Two disc magnets draw a welding carriage's guide rollers against an upright steel plate, with about 70 N together. I need the piece behind them that closes their magnetic circuit and keeps them in their holes.

Datum is the middle of its seat in the aluminium roller holder: 59.6 mm long, 30 mm high and 8 mm deep, open at top, bottom and back. The magnets are 20 mm in diameter and 20 mm long, at ±17.5 mm along the seat, with opposite poles outward. The holder has an M5 thread at the centre, 9 mm deep. Two M5 screws that hold the whole holder pass through at ±10 mm in height. A sheet-metal cover lies flat against the back, so nothing may stand proud. Dusty, dry shop air; 300 a year.

The circuit needs iron, so this is mild steel, sawn from flat bar to 59 x 30 x 8 mm, drilled and zinc plated. It fills the seat's depth and lies flush with the holder's back; 0.6 mm of play in length lets it drop in.

One countersunk M5 screw holds it at the centre. I sink the head 3.5 mm below the surface in a 12 mm recess. A 12 mm screw then engages 7.5 mm of the holder's thread, where a flush head would leave only 4. The two passing screws get 5.5 mm holes.

The weak spot is the middle, where all the flux crosses. The full section is 240 mm², but the three holes leave about 77 mm² of plate, plus the steel of the screws in them; the recess above the sunk head stays empty. The iron will saturate there, so the 70 N has to be measured on a first piece.

The part in build123d (millimetres):

```python
"""Magnet plate, lying on its back: the origin is the middle of the face toward the cover, y is the height, and z points to the magnets."""

from typing import NamedTuple
from build123d import *

ZP = (0, 0, 1)
BOTH = (-1, 1)
UP = (Align.CENTER, Align.CENTER, Align.MIN)
CUT = Mode.SUBTRACT
CLEARANCE = {3: 3.4, 4: 4.5, 5: 5.5, 6: 6.6, 8: 9}  # ISO 273 medium
SUNK_HEAD = 2.24  # ISO 10642: head over thread diameter
DRILL_POINT = 0.3  # of the diameter, at 118 degrees
REAM_STOCK = 0.2


class Bore(NamedTuple):
    """One line of a hole table. kind: drill, flat, ream or tap; mouth: the countersink; recess: the counterbore and its depth."""
    at: tuple
    into: tuple
    d: float
    depth: float
    kind: str = "drill"
    through: bool = True
    mouth: float = 0
    recess: tuple = (0, 0)
    pitch: float = 0

    @property
    def pilot(self):
        """The drill that goes first, and how deep its full diameter reaches."""
        less, more = {"tap": (self.pitch, 2 * self.pitch), "ream": (REAM_STOCK, 0.6)}.get(self.kind, (0, 0))
        step = 0.05 if self.d <= 13 else 0.25
        return round(step * round((self.d - less) / step), 2), self.depth + more


def cleared(at, into, screw, depth, recess=(0, 0)):
    return Bore(at, into, CLEARANCE[screw], depth, recess=recess)


def sunk(at, into, screw, depth, recess=(0, 0)):
    return Bore(at, into, CLEARANCE[screw], depth, mouth=SUNK_HEAD * screw, recess=recess)


HOLDER_H = 30
HOLDER_SCREW_Z = 10
BACKING_L = 59
BACKING_T = 8
BACKING_SINK = 3.5
BACKING_HOLES = [sunk((0, 0, 0), ZP, 5, BACKING_T, (12, BACKING_SINK)), *(cleared((0, s * HOLDER_SCREW_Z, 0), ZP, 5, BACKING_T) for s in BOTH)]


def corners(points):
    """A face through points (u, v) or (u, v, corner radius)."""
    area = sum(a[0] * b[1] - b[0] * a[1] for a, b in zip(points, [*points[1:], points[0]]))
    with BuildSketch(mode=Mode.PRIVATE) as sketch:
        Polygon(*[p[:2] for p in (points if area > 0 else points[::-1])], align=None)
        for u, v, radius in (p for p in points if len(p) > 2):
            fillet(sketch.vertices().sort_by_distance((u, v, 0))[0], radius)
    return sketch.sketch


def spun(points, mode=Mode.ADD, at=Plane.XY):
    """Revolves a closed outline (r, z) about the plane's normal."""
    revolve(at * (Plane.XZ * corners(list(dict.fromkeys(points)))), Axis(at.origin, at.z_dir), mode=mode)


def drill(holes):
    """Cuts the holes of a table."""
    for hole in holes:
        r, (wide, floor), (pilot, reach) = hole.d / 2, hole.recess, hole.pilot
        mouth = max(hole.mouth / 2, r)
        points = [(0, 0), (wide / 2, 0), (wide / 2, floor), (mouth, floor), (r, floor + mouth - r), (r, hole.depth)]
        if hole.through or hole.kind == "flat":
            points += [(0, hole.depth)]
        else:
            points += [(pilot / 2, hole.depth), (pilot / 2, reach), (0, reach + DRILL_POINT * pilot)]
        spun(points, CUT, Plane(hole.at, z_dir=hole.into))


with BuildPart() as p:
    Box(BACKING_L, HOLDER_H, BACKING_T, align=UP)
    drill(BACKING_HOLES)

result = p.part
```
